Sixteen thousand feet a year are needed for steel lockers on floors that are mopped daily. Each fits an 11 mm hole in the bottom flange of a plinth; the flange is 1.5 thick and its underside must stand 3 mm above the ground. From the hole's centre, the plinth's outer face is 13 mm outward and the flange's free edge 12 mm inward. A full locker weighs about 2,240 N, and on an uneven floor two feet may carry all of it. The foot goes in by hand from below, and must stay on when the locker is lifted, and not turn when it is dragged.

The foot has to spread 1,120 N and keep steel out of the water. I choose HDPE, which takes up hardly any water and slides well, injection moulded in one piece.

- **Pad:** 50 x 26.3 mm and 3 mm thick, long in the flange's direction. Inside its 1 mm chamfer, 1120/1158 gives 1.0 MPa on the ground. It ends 1 mm inside the plinth's face.
- **Stem:** 10.7 mm, hollow, with a wall of about 1.2 mm, so that it gives as it is pushed in. A barb 11.6 mm across snaps over the flange, with 0.3 mm of play for paint.
- **Fence:** a 2 mm high rib, 26 mm long, stands 0.3 mm from the flange's free edge. It stops the pad turning about its stem.

CAD program (CadQuery, mm):

```python
"""Glide. About its hollow stem; x points out of the plinth."""

import cadquery as cq

PLINTH_T = 1.5
PLINTH_FLANGE = 25
FIX_IN = 13
GLIDE_L, GLIDE_H, GLIDE_HOLE_D, GLIDE_STEM, GLIDE_WALL = 50, 3, 11, 6, 1.2  # long, to spread the load along the flange
FENCE_L, FENCE_T = 26, 2  # the glide's fence lies against the flange's edge and keeps it straight
BARB, BARB_PLAY = 0.3, 0.3  # of the stem's barb; the play takes the powder coat and the tolerances
PLAY = 0.3
ON_BASE = (True, True, False)


def turned(points):
    """A solid of revolution about z from its (radius, z) outline."""
    return cq.Workplane("XZ").polyline(points).close().revolve(360, (0, 0), (0, 1))


r, barb_z, top = (GLIDE_HOLE_D - BARB_PLAY) / 2, GLIDE_H + PLINTH_T + BARB_PLAY, GLIDE_H + GLIDE_STEM
barb_r, outer, inner = GLIDE_HOLE_D / 2 + BARB, FIX_IN - 1, FIX_IN - PLINTH_FLANGE - PLAY - FENCE_T

glide = (
    cq.Workplane("XY", origin=((outer + inner) / 2, 0, 0))
    .box(outer - inner, GLIDE_L, GLIDE_H, centered=ON_BASE)
    .edges("|Z")
    .fillet(4)
    .faces("<Z")
    .edges()
    .chamfer(1)
)
fence = cq.Workplane("XY", origin=(inner + FENCE_T / 2, 0, GLIDE_H)).box(FENCE_T, FENCE_L, FENCE_T, centered=ON_BASE)
stem = turned([(0, GLIDE_H), (r, GLIDE_H), (r, barb_z), (barb_r, barb_z), (barb_r, barb_z + 0.5), (r - 0.3, top), (0, top)])
hollow = turned([(0, GLIDE_H - 1), (r - GLIDE_WALL - 0.2, GLIDE_H - 1), (r - GLIDE_WALL, top), (0, top)])

result = glide.union(fence).union(stem).cut(hollow)
```
